Job: guide one of the two bolts on which a robot's bumper slides. The bolts are 690 mm apart and fixed square to the bumper. A knock may push in one corner by the full 45 mm while the other stays out, and the bumper must not jam.

Interfaces, from the bolt's axis:
- bolt shank, 12 mm across
- an 8 mm steel plate with a window 26.6 mm wide and 24.6 high, and an M5 thread 20.5 mm above the axis
- in front, a coil spring 22 mm across presses on the sleeve with 27 to 83 N
- behind, a round collar of 26 mm on the bolt rests against the sleeve when the bumper is out; that face is 32 mm behind the plate's front

The bumper's weight is carried elsewhere. Damp, dust and leaf bits; no grease. 120 a year.

With one corner in, the bolts stand askew by 45 / 690, or 3.7 degrees. A round bore would pinch them. So the hole is a slot that is tight in height, 12.4 mm, and flares sideways from a waist in the middle. It is 14.8 mm wide at the waist and 18 at both ends, a slope of 5 degrees.

The skew also spreads the bolts' spacing by 1.5 mm, or 0.7 at each sleeve. A waist of 13.6 mm would leave 0.8 mm on each side, so they would pass with less than 0.1 mm to spare. That is too little: a printed slot is true to about 0.3 mm, and the spacing of the two plates may be off by as much again. The bumper might jam before its corner is fully in. The waist of 14.8 mm leaves 1.4 mm on each side, over 0.6 of it to spare, which covers both errors together.

A slot that narrows in the middle can't be drilled, and a mould would need cores from both ends. Printed in PA12 it costs nothing extra, and nylon slides on steel without grease.

The 26 x 24 mm body drops into the window. A 4 mm lip in front takes the spring's push to the plate and reaches up to one M5 screw. The body is 36 mm long over all, which puts its rear end where the collar rests.

The model, in CadQuery:

```python
"""Guide sleeve. Its slot flares sideways from a waist, so that the bumper can skew, and doesn't jam, when one corner is hit."""

import cadquery as cq

CLEAR = {2: 2.4, 2.5: 2.9, 3: 3.4, 4: 4.5, 5: 5.5, 6: 6.6, 8: 9, 10: 11}

GUIDE_D = 12
SLEEVE, SLEEVE_L, SLEEVE_LIP, SLEEVE_SCREW, SLEEVE_FLARE = (26, 24), 36, 4, (0, 20.5), 1.6

(x, z), waist = (size / 2 for size in SLEEVE), GUIDE_D / 2 + 0.2
bottom, top = -z - 3, SLEEVE_SCREW[1] + 7

sleeve = cq.Workplane("XZ").rect(*SLEEVE).extrude(SLEEVE_L).edges("|Y").fillet(3)
lip = (
    cq.Workplane("XZ")
    .center(0, (bottom + top) / 2)
    .rect(2 * (x + 3), top - bottom)
    .extrude(SLEEVE_LIP)
    .edges("|Y")
    .fillet(4)
)

side = [(waist + 1.2 + flare, y) for flare, y in ((SLEEVE_FLARE, -SLEEVE_L), (0, -SLEEVE_L / 2), (SLEEVE_FLARE, 0))]  # the skew takes 0.7 of the 1.4 beside the bolt
slot = cq.Workplane("XY").polyline(side + [(-w, y) for w, y in side[::-1]]).close().extrude(waist, both=True)
screw = cq.Workplane("XZ").moveTo(*SLEEVE_SCREW).circle(CLEAR[5] / 2).extrude(SLEEVE_LIP)

result = sleeve.union(lip).cut(slot).cut(screw)
```
